This is the case of a right-angle gearbox; it holds the gears in line and the oil in. Positions are from the output axis and the middle of the width.
- Output shaft: two taper bearings 65 x 100 x 23, inner faces at ±53 mm; 10 mm seals ending at ±91 mm.
- Bevel pinion shaft: at right angles, 37 mm below and 18.2 mm to the far side; two bearings 35 x 80 x 32.75, outer faces 81 and 158 mm out; 12 kN thrust. Its 96.5 mm helical wheel turns 159 to 184 mm out, driven from an input axis 17.5 mm above the output axis.
- Foot faces 112 mm below, above and at the closed end; M12 bolts on 160 x 120 mm, below and above with a further pair 100 mm out toward the cover.
- Both sides: spigot 130 f7 x 3.5 mm, four M12 on 165 mm.
- Gasketed cover at 188 mm, on M8 screws; a 160 mm ring gear enters there.
- Reaction 850 Nm through feet or one side.
- Oil-tight; M16 x 1.5 plugs and a breather. The cover has one more port, low down: the drain on the lower feet, the breather's place on the others.
- 3,000 a year.

The two shafts must stay square and 37 mm apart under 12 kN, so I put both sets of bearing seats in one casting. Grey iron, sand cast with cores, gives that hollow shape at this volume; faces and seats are then machined.

Walls are 6.5 mm. The pinion's bearings sit in an internal boss, 95 mm outside and 66 mm long, tied by webs to the floor and far wall. That leaves 7.5 mm of iron round the 80 mm bore and 5.75 mm at the circlip grooves.

The feet are 13 mm thick, with eight pockets behind them for the bolts. Foot and side faces are raised pads, so the walls between them stay as cast. On a side face each M12 carries 850/0.0825/4 = 2.6 kN, in a blind thread 19 mm deep that can't leak. The input end is open for the ring gear, with bosses for eight M8 screws and two dowels round the mouth.

CAD program (FreeCAD, mm):

```python
"""Housing."""

from math import cos, hypot, radians, sin, sqrt, tan
import FreeCAD as App
import Part
from FreeCAD import Vector

AXIS_H, HALF_W = 112, 77.5  # output axis to the three foot faces; half the width, the far side like the near one
BODY_H, BODY_END, JOINT = 108, 141, 188  # walls between the pads; end of the box; cover face
WALL, STOCK, DRAFT, PAD_DRAFT = 6.5, 2.5, 1, 2
PAD_IN, PAD_OUT, PAD_CORNER = 60, 120, 100
FOOT_D, FOOT_X, FOOT_Y, FOOT_T = 14, (-80, 80, 100), 60, 13
POCKET_IN, POCKET_LOW, POCKET_END, POCKET_BEVEL, POCKET_SLOPE = 51, 56, 129, 20, 10
POCKET_FLOORS = (-41.5, 45)  # the far pockets take a ring spanner for M12 and let the ring gear pass
NECK_TOP, NECK_SIDE, NECK_R = 58, 77, 30
FACE_Y, SPIGOT_Y, SPIGOT_D = 87.5, 91, 129.94  # side faces: spigot 130 f7, four M12 on 165
FACE_PCD, LOBE_D, FACE_TAP, FACE_TAP_DEPTH = 165, 200, 12, 19
RIB_START, RIB_W, RIB_H = 65, 11, 2
RIBS = ((41.5, 149), (24.5, 177), (-10, 177), (-27, 137))  # height, end
OUT_BORE, OUT_BOSS_D, OUT_BOSS_Y, OUT_CLIP = 100, 122, 60, 77
PIN_BORE, PIN_BOSS_D, PIN_BOSS = 80, 95, (86, 152)
PIN_WALL_D = 100  # the far lower bolt pocket stays outside this circle round the pinion's bearings
SEAL_LEAD, BEARING_LEAD = 0.5, 1  # lead-ins of the bores
COVER_SCREWS = [(u, s * v) for u, v in ((99, 49), (25, 67), (-76, 65), (-98, 42)) for s in (-1, 1)]  # M8
DOWELS = [(99, 28), (-99, -22)]
SCREW_BOSS_R, COVER_TAP_DEPTH, DOWEL_D, DOWEL_DEPTH, DOWEL_FIT = 9, 19, 8, 12, 0.02
PLUG_D = 16
PLUG_FACE = 82
PLUG_BOSS_D = 24
PORT_DEPTH = 30
VENT_AT = (148, 62)
PORTS = ((172, 2), (-90, -43.5), (36, 92), VENT_AT)  # level, end, top and vent, on the far wall
HOOD_Y, HOOD_GAP, HOOD_T = 50, 12, 5  # a shelf and a rib keep thrown oil from the breather
INPUT_UP = 17.5  # input axis above the output axis
MODULE = 1.5
HELIX = 15
Z_HELICAL, Z_WHEEL = 13, 61
MESH_FROM = 159
CENTRES = MODULE * (Z_HELICAL + Z_WHEEL) / 2 / cos(radians(HELIX))
OFFSET = 37
PINION_Y = sqrt(CENTRES**2 - (OFFSET + INPUT_UP) ** 2)
OUT_CONE = 53
SHIM_T = 1
HEAD_CONE = 81
BEARING_32307B = (35, 80, 32.75, 31, 25, 20, 16.8, 14)  # steep, for the pinion's thrust of 12 kN
DIN472 = {72: (2.5, 75, 2.65, 6.4, 7.8), 80: (2.5, 83.5, 2.65, 7, 8.5), 100: (3, 103.5, 3.15, 8.4, 9.2)}  # thickness, groove, its width, ring, lug
DRILL_PAST = 4
TAP_DRILL = {8: 6.8, 10: 8.5, 12: 10.2}
HEAD_CUP = HEAD_CONE + BEARING_32307B[2]
TAIL_CUP = MESH_FROM - SHIM_T - BEARING_32307B[2]
PIN_CLIPS = (HEAD_CUP + SHIM_T, TAIL_CUP - SHIM_T - DIN472[PIN_BORE][0])
PIN_GROOVES = (PIN_CLIPS[0] + DIN472[PIN_BORE][0] - DIN472[PIN_BORE][2], PIN_CLIPS[1])
OUT_GROOVE = OUT_CLIP + DIN472[OUT_BORE][0] - DIN472[OUT_BORE][2]
ORIGIN, X, Y, Z = Vector(0, 0, 0), Vector(1, 0, 0), Vector(0, 1, 0), Vector(0, 0, 1)


def grown(corners, amount):
    """The corners of a counterclockwise polygon with its sides moved out."""
    moved = []
    for i, (x, y) in enumerate(corners):
        x0, y0 = corners[i - 1]
        x1, y1 = corners[(i + 1) % len(corners)]
        before = Vector(x - x0, y - y0, 0).normalize()
        after = Vector(x1 - x, y1 - y, 0).normalize()
        k = amount / (1 + before.dot(after))
        moved.append((x + k * (before.y + after.y), y - k * (before.x + after.x)))
    return moved


def polygon(corners, y):
    """A closed wire through (x, z) corners at y."""
    return Part.makePolygon([Vector(x, y, z) for x, z in corners + corners[:1]])


def outline(points, radii):
    """A closed wire through the points, each corner rounded by its radius."""
    corners = []
    for i, (p, r) in enumerate(zip(points, radii)):
        back = (points[i - 1] - p).normalize()
        on = (points[(i + 1) % len(points)] - p).normalize()
        half = back.getAngle(on) / 2
        middle = p + (back + on).normalize() * (r / sin(half) - r)
        corners.append((p + back * (r / tan(half)), middle, p + on * (r / tan(half))))
    edges = []
    for corner, following, r in zip(corners, corners[1:] + corners[:1], radii):
        if r:
            edges.append(Part.Arc(*corner).toShape())
        if corner[2].distanceToPoint(following[0]) > 1e-6:
            edges.append(Part.LineSegment(corner[2], following[0]).toShape())
    return Part.Wire(edges)


def both_sides(shape):
    """A shape made along z, turned to the near and to the far side."""
    return [shape.rotated(ORIGIN, X, angle) for angle in (90, -90)]


def drafted(corners, draft):
    """A block across the housing's width: the (x, z) corners hold at its sides, and it swells to the parting."""
    parting = grown(corners, HALF_W * tan(radians(draft)))
    return Part.makeLoft([polygon(corners, -HALF_W), polygon(parting, 0), polygon(corners, HALF_W)], True, True)


def neck_section(x, inset=0):
    top = BODY_H + HALF_W * tan(radians(DRAFT))
    half = [(top - NECK_TOP * tan(radians(DRAFT)), NECK_TOP), (NECK_SIDE, HALF_W), (-BODY_H, HALF_W)]
    corners = [(top, 0)] + half + [(-top, 0)] + [(z, -y) for z, y in reversed(half)]
    upper, lower = 6 if inset else 0, NECK_R - inset
    radii = [0, upper, upper, lower, 0, lower, upper, upper]
    return outline([Vector(x, y, z) for z, y in grown(corners, -inset)], radii)


def lobes(grow=0):
    """The outline of a side face: a disc with four lobes, all corners rounded."""
    radius = 7
    corners = []
    for angle, low, high in ((0, 30, 30), (90, 20, 30), (180, 30, 30), (270, 30, 20)):
        along = Vector(cos(radians(angle)), sin(radians(angle)), 0)
        across = Vector(-along.y, along.x, 0)
        # way is 1 at a lobe's tip and -1 at its root
        for side, way, half in ((-1, -1, low), (-1, 1, low), (1, 1, high), (1, -1, high)):
            reach = (LOBE_D if way > 0 else FACE_PCD) / 2 - way * radius
            off = half - way * radius
            centre = along * sqrt(reach**2 - off**2) + across * (side * off)
            out = Vector(centre).normalize()
            flat = across * side
            arc = [centre + d * (way * (radius + way * grow)) for d in (out, (out + flat).normalize(), flat)]
            corners.append(arc if side == way else arc[::-1])
    edges = []
    for i, (corner, following) in enumerate(zip(corners, corners[1:] + corners[:1])):
        start, end = corner[2], following[0]
        edges.append(Part.Arc(*corner).toShape())
        if i % 2 == 0:
            edges.append(Part.LineSegment(start, end).toShape())
        else:
            edges.append(Part.Arc(start, (start + end).normalize() * start.Length, end).toShape())
    return Part.Wire(edges)


def bolt_pockets(wall=0):
    """The eight pockets behind the foot holes, or with a wall the iron round them."""
    seat = AXIS_H - FOOT_T
    pockets = []
    for floor in POCKET_FLOORS:
        side = floor / abs(floor)
        for way, end, end_slope in ((-1, seat, 1), (1, POCKET_END, POCKET_SLOPE)):
            sections = []
            for y, k in ((side * HALF_W, 0), (floor - side * wall, 1)):
                x0, x1, z0, z1 = POCKET_IN + k * POCKET_SLOPE - wall, end - k * end_slope + wall, POCKET_LOW + k * POCKET_SLOPE - wall, seat - k + wall
                bevel = POCKET_BEVEL - 4 * k + 0.6 * wall
                corners = [(x0, z1), (x0, z0 + bevel), (x0 + bevel, z0), (x1, z0), (x1, z1)][::way]
                sections.append(outline([Vector(way * x, y, z) for x, z in corners], [3] * 5))  # round corners for the sand
            pocket = Part.makeLoft(sections, True).removeSplitter()
            pockets.append(pocket.makeFillet(2, [e for e in pocket.Edges if abs(e.CenterOfMass.y - y) < 0.01]))
    pockets += [pocket.mirror(ORIGIN, Z) for pocket in pockets]
    if not wall:
        pinion = Part.makeCylinder(PIN_WALL_D / 2, BODY_END, Vector(0, PINION_Y, -OFFSET), X)
        pockets = [pocket.cut(pinion) for pocket in pockets]
    return pockets


def housing_outside():
    """The outside as cast, with stock on pads and faces."""
    top, corner = AXIS_H + STOCK, PAD_CORNER - STOCK
    body = drafted([(-BODY_H, -PAD_CORNER), (-PAD_CORNER, -BODY_H), (BODY_END, -BODY_H), (BODY_END, BODY_H), (-PAD_CORNER, BODY_H), (-BODY_H, PAD_CORNER)], DRAFT)
    parts = [Part.Face(neck_section(PAD_OUT)).extrude(Vector(JOINT + STOCK - PAD_OUT, 0, 0))]
    for corners in ([(-PAD_IN, PAD_IN), (-PAD_IN, top), (-corner, top), (-top, corner), (-top, PAD_IN)], [(PAD_IN, PAD_IN), (PAD_OUT, PAD_IN), (PAD_OUT, top), (PAD_IN, top)]):
        pad = drafted(corners, PAD_DRAFT)
        parts += [pad, pad.rotated(ORIGIN, X, 180)]
    body = body.multiFuse(parts).removeSplitter()

    height = FACE_Y + STOCK - HALF_W
    face = lobes().translated(Vector(0, 0, FACE_Y + STOCK))
    foot = lobes(height * tan(radians(2))).translated(Vector(0, 0, HALF_W))
    body = body.multiFuse(both_sides(Part.makeLoft([face, foot], True))).removeSplitter()
    feet = [
        e for e in body.Edges
        if abs(abs(e.CenterOfMass.y) - HALF_W) < 0.01 and all(hypot(v.X, v.Z) < LOBE_D / 2 + 1 for v in e.Vertexes)
    ]
    body = body.makeFillet(3, feet)

    parts = both_sides(Part.makeCone(SPIGOT_D / 2 + STOCK, SPIGOT_D / 2 + STOCK - 0.5, SPIGOT_Y + STOCK - FACE_Y, Vector(0, 0, FACE_Y)))
    for way in (-1, 1):
        for z, end in RIBS:
            low, high = z - RIB_W / 2, z + RIB_W / 2
            corners = [(RIB_START, low), (end, low), (end, high), (RIB_START, high)]
            crest = grown(corners, -RIB_H * tan(radians(62)))
            parts.append(Part.makeLoft([polygon(corners, way * HALF_W), polygon(crest, way * (HALF_W + RIB_H))], True, True))
    height = PLUG_FACE + STOCK - HALF_W
    for x, z in PORTS:  # plug bosses
        parts.append(Part.makeCone(PLUG_BOSS_D / 2, PLUG_BOSS_D / 2 - height * tan(radians(5)), height, Vector(x, HALF_W, z), Y))
    return body.multiFuse(parts).removeSplitter().cut(bolt_pockets())


def housing_room():
    """The oil room and the cored bores"""
    start = WALL - BODY_H
    room = Part.Face(neck_section(start, WALL)).extrude(Vector(JOINT + STOCK - start, 0, 0))
    room = room.makeFillet(4, [e for e in room.Edges if abs(e.CenterOfMass.x - start) < 0.01])
    room = room.cut(bolt_pockets(WALL))

    room = room.cut(both_sides(Part.makeCylinder(OUT_BOSS_D / 2, 20, Vector(0, 0, OUT_BOSS_Y))))
    middle, z = FACE_PCD / 2 + 8, OUT_BOSS_Y - 3  # iron round the M12 holes
    corners = [Vector(middle + x, y, z) for x, y in ((-21, -13), (21, -13), (21, 13), (-21, 13))]
    slot = Part.Face(outline(corners, [13] * 4)).extrude(Vector(0, 0, 20))
    for angle in (0, 90, 180, 270):
        room = room.cut(both_sides(slot.rotated(ORIGIN, Z, angle)))

    # the bevel pinion's support, on webs to floor and far wall
    at, length = Vector(PIN_BOSS[0], PINION_Y, -OFFSET), PIN_BOSS[1] - PIN_BOSS[0]
    support = Part.makeCylinder(PIN_BOSS_D / 2, length, at, X).multiFuse([
        Part.makeBox(length, 12, BODY_H, at - Vector(0, 6, BODY_H)),
        Part.makeBox(length, HALF_W, 50, at - Vector(0, 0, 25)),
    ]).removeSplitter()
    room = room.cut(support)

    room = room.cut([
        Part.makeCylinder(SCREW_BOSS_R, JOINT, Vector(POCKET_END - POCKET_SLOPE, -v, u), X)
        for u, v in COVER_SCREWS + DOWELS
    ])

    # the breather's hood
    x, depth = VENT_AT[0] - PLUG_D / 2, HALF_W - HOOD_Y
    outer, inner = [
        Part.makeBox(reach + PLUG_D / 2, depth, BODY_H, Vector(x, HOOD_Y, VENT_AT[1] - reach))
        for reach in (HOOD_GAP + HOOD_T, HOOD_GAP)
    ]
    room = room.cut(outer.cut(inner))

    return room.multiFuse([
        Part.makeCylinder(PIN_BORE / 2 - STOCK, length, at, X),
        Part.makeCylinder(OUT_BORE / 2 - STOCK, 2 * (SPIGOT_Y + STOCK), Vector(0, -SPIGOT_Y - STOCK, 0), Y),
    ]).removeSplitter()


def tapped(d, depth):
    """A blind tapped hole down from z = 0."""
    core, floor = TAP_DRILL[d], depth + DRILL_PAST
    return Part.makeCylinder(d / 2, depth, Vector(0, 0, -depth)).multiFuse([
        Part.makeCylinder(core / 2, DRILL_PAST, Vector(0, 0, -floor)),
        Part.makeCone(core / 2, 0, 0.18 * core, Vector(0, 0, -floor), Vector(0, 0, -1)),
    ])


def bored(d, lead, floor, top):
    """A bore along z with a lead-in of 60 degrees at its top."""
    height = lead / tan(radians(30))
    return Part.makeCylinder(d / 2, top - height - floor, Vector(0, 0, floor)).fuse(
        Part.makeCone(d / 2, d / 2 + lead, height, Vector(0, 0, top - height))
    )


housing = housing_outside().cut(housing_room())
# foot faces, spigot ends and cover face
housing = housing.common(Part.makeBox(AXIS_H + JOINT, 2 * SPIGOT_Y, 2 * AXIS_H, Vector(-AXIS_H, -SPIGOT_Y, -AXIS_H)))

# side faces, output bores and their grooves
ring = Part.makeCylinder(LOBE_D / 2 + 5, 10, Vector(0, 0, FACE_Y)).cut(Part.makeCylinder(SPIGOT_D / 2, 10, Vector(0, 0, FACE_Y)))
housing = housing.cut(both_sides(ring))
housing = housing.cut(both_sides(bored(OUT_BORE, SEAL_LEAD, OUT_CONE, SPIGOT_Y)))
housing = housing.cut(both_sides(Part.makeCylinder(DIN472[OUT_BORE][1] / 2, DIN472[OUT_BORE][2], Vector(0, 0, OUT_GROOVE))))
face_tap = tapped(FACE_TAP, FACE_TAP_DEPTH).translated(Vector(FACE_PCD / 2, 0, FACE_Y))
for angle in (0, 90, 180, 270):
    housing = housing.cut(both_sides(face_tap.rotated(ORIGIN, Z, angle)))

# pinion bore and its grooves
pin_bore = bored(PIN_BORE, BEARING_LEAD, HEAD_CONE, PIN_BOSS[1])
housing = housing.cut(pin_bore.rotated(ORIGIN, Y, 90).translated(Vector(0, PINION_Y, -OFFSET)))
for start in PIN_GROOVES:
    housing = housing.cut(Part.makeCylinder(DIN472[PIN_BORE][1] / 2, DIN472[PIN_BORE][2], Vector(start, PINION_Y, -OFFSET), X))

# foot holes
depth = FOOT_T + 2
holes = [
    Part.makeCylinder(FOOT_D / 2, 2 * depth, Vector(x, y, z - depth))
    for x in FOOT_X for y in (-FOOT_Y, FOOT_Y) for z in (-AXIS_H, AXIS_H)
]
holes += [
    Part.makeCylinder(FOOT_D / 2, 2 * depth, Vector(-AXIS_H - depth, y, z), X)
    for z in FOOT_X[:2] for y in (-FOOT_Y, FOOT_Y)
]
housing = housing.cut(holes)

# cover screws and dowels
cover_tap = tapped(8, COVER_TAP_DEPTH).rotated(ORIGIN, Y, 90)
holes = [cover_tap.translated(Vector(JOINT, -v, u)) for u, v in COVER_SCREWS]
holes += [
    Part.makeCylinder((DOWEL_D - DOWEL_FIT) / 2, DOWEL_DEPTH, Vector(JOINT - DOWEL_DEPTH, -v, u), X)
    for u, v in DOWELS
]
housing = housing.cut(holes)

# plug holes and faces
for x, z in PORTS:
    housing = housing.cut(Part.makeCylinder(PLUG_D / 2, PORT_DEPTH, Vector(x, PLUG_FACE - PORT_DEPTH, z), Y))
    housing = housing.cut(Part.makeCylinder(PLUG_BOSS_D / 2, STOCK, Vector(x, PLUG_FACE, z), Y))

result = housing.removeSplitter()
Part.show(result)
```
